Three display fans with spinning blades hang one above the other in a clear cabin, all on this upright, which also hides their leads. Heights count from the top of its foot plate.

- A 40 mm square head plate sits with its underside at 1,976 mm.
- Fan centres: 614, 1,089 and 1,564 mm. The middle bracket lies on the front, the top and bottom ones on a 15 mm spacer in between. Each is held by two M6 bolts, 21 mm above and below the centre. Inside the upright each bolt runs in a 10 mm steel sleeve that is put in from behind.
- Each fan with bracket weighs 2 kg, its centre at most 170 mm in front of the upright's centre. The top fan may lean forward by 2 mm at most.
- All leads enter at the front, 28 mm up, through a grommet for a 25 mm hole. Each fan's leads leave at its centre, through one for a 22 mm hole. The ceiling's leave at the rear, at 1,958 mm, through one for a 16 mm hole.
- It is seen behind the image, so no wider than 50 mm.
- 100 a year.

An upright that carries, hides cables and offers a flat front is a square tube. I take S235, 40 x 40 x 2 mm, sawn to 1,976 mm and drilled in one jig, so that the three fans line up. It is welded to its end plates and powder coated.

Stiffness matters more than strength. Each fan puts at most 2 x 9.81 x 0.17 = 3.3 N m on the tube. With a second moment of about 69,000 mm⁴, the three together lean the top fan forward by about 0.7 mm.

The bolt holes differ front and back: 6.6 mm in the front wall and 10.5 mm in the rear. The sleeve passes the rear wall and stops against the inside of the front one, so the bolt clamps the bracket to the front wall and can't squash the tube.

The 22 mm lead hole lies between the two bolts, with 6.7 mm of wall left on each side. The leads thus leave behind the bracket, out of sight.

The model, in FreeCAD:

```python
"""Pole."""

import FreeCAD as App
import Part
from FreeCAD import Vector

CLEAR = {3: 3.4, 4: 4.5, 5: 5.5, 6: 6.6, 8: 9}  # ISO 273, medium
HEIGHT = 2080
DECK_LEVEL = 170  # the glowing floor
BASE_Z, BASE_T = 70, 8
BASE_TOP = BASE_Z + BASE_T
LID_T = 2
LID_Z = HEIGHT - LID_T
POLE_W = 40
POLE_WALL = 2
POLE_R = 4
FLANGE_T = 8
HEAD_T = 8
SWITCH_PLATE_T = 8
POLE_Z = BASE_TOP + FLANGE_T
HEAD_TOP = LID_Z - SWITCH_PLATE_T
POLE_L = HEAD_TOP - HEAD_T - POLE_Z
LOOM_HOLE, LOOM_Z = 25, POLE_Z + 28
FAN_LEAD_HOLE, LIGHT_LEAD_HOLE, LIGHT_LEAD_Z = 22, 16, LID_Z - 34  # the plugs tuck in through their grommets
SLEEVE_HOLE = 10.5
HUB_PITCH, LOWEST_HUB = 475, 530
HUB_Z = [DECK_LEVEL + LOWEST_HUB + k * HUB_PITCH for k in (2, 1, 0)]
BRACKET_BOLTS = 42
BOLT_PAIR = [(0, side * BRACKET_BOLTS / 2) for side in (-1, 1)]

FRONT, REAR = Vector(0, -1, 0), Vector(0, 1, 0)


def rounded_bar(w, r):
    bar = Part.makeBox(w, w, POLE_L, Vector(-w / 2, -w / 2, 0))
    return bar.makeFillet(r, [e for e in bar.Edges if abs(e.Length - POLE_L) < 1e-6])


def wall_hole(d, x, z, way):
    return Part.makeCylinder(d / 2, POLE_W, Vector(x, 0, z - POLE_Z), way)


pole = rounded_bar(POLE_W, POLE_R).cut(rounded_bar(POLE_W - 2 * POLE_WALL, POLE_R - POLE_WALL))

holes = []
for d, way in ((CLEAR[6], FRONT), (SLEEVE_HOLE, REAR)):  # bracket bolts in front, their sleeves behind
    for z in HUB_Z:
        for x, dz in BOLT_PAIR:
            holes.append(wall_hole(d, x, z + dz, way))
# cable ways in the front wall
for z, d in [(LOOM_Z, LOOM_HOLE)] + [(z, FAN_LEAD_HOLE) for z in HUB_Z]:
    holes.append(wall_hole(d, 0, z, FRONT))
# and for the cap light in the rear wall
holes.append(wall_hole(LIGHT_LEAD_HOLE, 0, LIGHT_LEAD_Z, REAR))

result = pole.cut(holes)
Part.show(result)
```
